We need the front cover of a benchtop screwdriving machine's base: deck, control panel and sides, 200 a year. Datum: machine centre x = 0, front y = 0, bench z = 0.

- Envelope: x = ±310, z = 20 to 162. Columns and the rear cover begin at y = 435.
- Deck supports: tops at z = 160.5. M4 threads at x = ±141 and ±183, y = 98, and at x = -57 and 67, y = 369. Two plain side plates, x = ±274 to ±282, also bear the deck from y = 125 rearward.
- Side lugs: faces at x = ±308.5, M4 threads at y = 91 and 111, z = 30.
- Two moving ribs, 28 wide, pass up through the deck at x = ±162, from y = 110 rearward. Fixed covers, 80 wide, stand over their openings.
- Controls: touch panel (cut-out 120 x 78, bezel 130 x 87), four 19 mm buttons, one 22 mm stop button, all facing a seated worker.
- A socket panel behind x = ±86, below z = 47, stays reachable.
- One M4 earth stud.

It carries hands and dropped screws, indoors. It must come off forward with columns and ribs in place.

The cover has to be stiff under a hand, earthed and cheap to change at 200 a year. That points to 1.5 mm DC01 sheet, laser-cut as one blank, folded and powder coated white, with no forming tool.

The front rises as a 27 mm skirt and then slopes back at 57° to the deck. The slope is 137 mm long, which takes the 87 mm bezel and faces the worker. The sides fold down 90° from the deck and are welded to the slope and skirt at the corners, then ground flush.

Two slots, 32 mm wide, leave 2 mm on each side of the ribs. They begin at y = 109, just ahead of the ribs' furthest point, and run out through the rear edge. That open end is what lets the cover slide forward past the ribs. The rear edge stops at y = 434.5, 0.5 mm short of the columns. The skirt is cut away over x = ±86 for the sockets. Four M4 screws low on the sides hold it to the lugs.

The part in CadQuery (millimetres):

```python
"""Shell. x and y are the machine's; z = 0 is the deck's underside, 160.5 above the bench."""

import math
import cadquery as cq

SIDES = (-1, 1)
CLEARANCE = {3: 3.4, 4: 4.5, 5: 5.5, 6: 6.6, 8: 9}
STUD_HOLE = 4  # self-clinching M4 earth studs; the paint is masked off round each
EDGE_BREAK = 0.2  # brushed off the sheet's cut edges
HALF_WIDTH = 310
UNDERSIDE, KNEE, DECK = 20, 47, 162
CONSOLE_ANGLE = 57
CONSOLE_RUN = (DECK - KNEE) / math.tan(math.radians(CONSOLE_ANGLE))
SHEET, BEND_R = 1.5, 1.5
INSIDE = HALF_WIDTH - SHEET - 0.2  # what lies between the shell's sides
RECESS_HALF = 86
BUTTON_X, STOP_X, BUTTON_UP, SCREEN_UP = (-220, -132, 108, 188), 268, 89, 81
SEAM = 0.5  # between the shell's two parts, and round the columns
LUG_Y = 101
LUG_PITCH = 20
LUG_Z = 30
COLUMN_Y = 435
BUFFER = 5
TABLE_X = 162
Y_MID = 365
Y_TRAVEL = 404
Y_CARRIAGE = 96
Y_STOP = (Y_TRAVEL + Y_CARRIAGE) / 2 + BUFFER
DECK_SCREWS = [(12, -21), (12, 21)]
RIB_SLOT = (32, 2 * Y_STOP + 2)
BIT_Y = 318
PRESENTER_X = 5
PRESENTER_Y = BIT_Y - 9
PRESENTER_GAUGE, PRESENTER_BOLT_Y = 62, (60, 170)
PRESENTER_BOLTS = [(s * PRESENTER_GAUGE, y) for s in SIDES for y in PRESENTER_BOLT_Y]
FRONT_EARTH = (-255, 45)
FRONT_EARTH_Z = 70
CUT_DEPTH = 5  # of the tools that pierce one wall


def setback(angle, radius=BEND_R, t=SHEET):
    return (radius + t) * math.tan(math.radians(abs(angle)) / 2)


DECK_SIDE, DECK_DROP = HALF_WIDTH - setback(90), DECK - setback(90)
SLOPE = math.radians(CONSOLE_ANGLE)
OUTWARD = (0, -math.sin(SLOPE), math.cos(SLOPE))

knee_angle = 90 - CONSOLE_ANGLE
brow = CONSOLE_RUN + setback(CONSOLE_ANGLE)
run = (brow + 1.6, COLUMN_Y - SEAM)


def block(half, top, radius):
    """A block as long as the side bends, rounded along its upper edges."""
    return (
        cq.Workplane("XZ", origin=(0, run[1], 0))
        .center(0, (UNDERSIDE + top) / 2)
        .rect(2 * half, top - UNDERSIDE)
        .extrude(run[1] - run[0])
        .edges("|Y and >Z")
        .fillet(radius)
    )


def on_bend(centre, radius, tilt):
    """A point of a bend's section, where the sheet has tilted so far from level."""
    a = math.radians(tilt)
    return centre[0] - radius * math.sin(a), centre[1] + radius * math.cos(a)


# Deck and sides
hood = block(HALF_WIDTH, DECK, BEND_R + SHEET).cut(block(HALF_WIDTH - SHEET, DECK - SHEET, BEND_R))
tongue = (
    cq.Workplane("XY", origin=(0, (brow + run[0]) / 2, DECK - SHEET))
    .rect(2 * DECK_SIDE, run[0] - brow)
    .extrude(SHEET)
)
cheek = (
    cq.Workplane("YZ", origin=(HALF_WIDTH - SHEET, 0, 0))
    .polyline([
        (run[0], DECK_DROP),
        (run[0], UNDERSIDE),
        (0, UNDERSIDE),
        (0, KNEE),
        (CONSOLE_RUN * (DECK_DROP - KNEE) / (DECK - KNEE), DECK_DROP),
    ])
    .close()
    .extrude(SHEET)
)

# Console and skirt
outer, inner = BEND_R + SHEET, BEND_R
brow_centre = (brow, DECK - outer)
knee_centre = (outer, KNEE - setback(knee_angle))
brow_mid, knee_mid = CONSOLE_ANGLE / 2, (CONSOLE_ANGLE + 90) / 2
front = (
    cq.Workplane("YZ")
    .moveTo(*on_bend(brow_centre, outer, 0))
    .threePointArc(on_bend(brow_centre, outer, brow_mid), on_bend(brow_centre, outer, CONSOLE_ANGLE))
    .lineTo(*on_bend(knee_centre, outer, CONSOLE_ANGLE))
    .threePointArc(on_bend(knee_centre, outer, knee_mid), on_bend(knee_centre, outer, 90))
    .lineTo(0, UNDERSIDE)
    .lineTo(SHEET, UNDERSIDE)
    .lineTo(*on_bend(knee_centre, inner, 90))
    .threePointArc(on_bend(knee_centre, inner, knee_mid), on_bend(knee_centre, inner, CONSOLE_ANGLE))
    .lineTo(*on_bend(brow_centre, inner, CONSOLE_ANGLE))
    .threePointArc(on_bend(brow_centre, inner, brow_mid), on_bend(brow_centre, inner, 0))
    .close()
    .extrude(INSIDE, both=True)
)

shell = hood.union(tongue).union(cheek).union(cheek.mirror("YZ")).union(front)

# Slots for the ribs, and holes for the screws
deck = cq.Workplane("XY", origin=(0, 0, DECK))
rib_slots = (
    deck.pushPoints([(s * TABLE_X, Y_MID) for s in SIDES])
    .rect(*RIB_SLOT)
    .extrude(-CUT_DEPTH)
    .edges("|Z")
    .fillet(2)
)
screws = [(s * TABLE_X + x, Y_MID - (Y_STOP + y)) for y, x in DECK_SCREWS for s in SIDES]
screws += [(x + PRESENTER_X, y + PRESENTER_Y) for x, y in PRESENTER_BOLTS if y + PRESENTER_Y < COLUMN_Y]
deck_holes = deck.pushPoints(screws).circle(CLEARANCE[4] / 2).extrude(-CUT_DEPTH)
lug_holes = (
    cq.Workplane("YZ")
    .pushPoints([(LUG_Y + s * LUG_PITCH / 2, LUG_Z) for s in SIDES])
    .circle(CLEARANCE[4] / 2)
    .extrude(HALF_WIDTH + 1, both=True)
)
earth_hole = (
    cq.Workplane("YZ", origin=(-HALF_WIDTH, 0, 0))
    .center(FRONT_EARTH[1], FRONT_EARTH_Z)
    .circle(STUD_HOLE / 2)
    .extrude(CUT_DEPTH)
)
shell = shell.cut(rib_slots).cut(deck_holes).cut(lug_holes).cut(earth_hole)

# Openings in the console, whose plane has its origin at the knee
console = cq.Workplane(cq.Plane(origin=(0, 0, KNEE), xDir=(1, 0, 0), normal=OUTWARD))
recess_top, recess_foot = setback(knee_angle) + 0.5, -40
recess = (
    console.center(0, (recess_top + recess_foot) / 2)
    .rect(2 * RECESS_HALF, recess_top - recess_foot)
    .extrude(20, both=True)
)
screen = console.center(0, SCREEN_UP).rect(120, 78).extrude(-CUT_DEPTH)  # 4.3 inch panel cut-out, 120 x 78
buttons = console.pushPoints([(x, BUTTON_UP) for x in BUTTON_X]).circle(19.2 / 2).extrude(-CUT_DEPTH)  # for 19 mm buttons
stop = console.pushPoints([(STOP_X, BUTTON_UP)]).circle(22.3 / 2).extrude(-CUT_DEPTH)  # IEC 60947-5-1, 22 mm
shell = shell.cut(recess).cut(screen).cut(buttons).cut(stop)


def brushed(edge):
    """Whether an edge is broken: those of the back, the foot, the recess, the screen and the rib slots, but none across the sheet."""
    if abs(edge.Length() - SHEET) < 0.001:
        return False
    at = edge.Center()
    return (
        at.y > run[1] - 0.01
        or at.z < UNDERSIDE + 0.01
        or (abs(at.x) < RECESS_HALF + 0.1 and at.y < CONSOLE_RUN - 5)
        or (abs(abs(at.x) - TABLE_X) < RIB_SLOT[0] / 2 + 1 and at.y > Y_MID - RIB_SLOT[1] / 2 - 1)
    )


shell = shell.edges().filter(brushed).chamfer(EDGE_BREAK)

result = shell.translate((0, 0, SHEET - DECK))
```
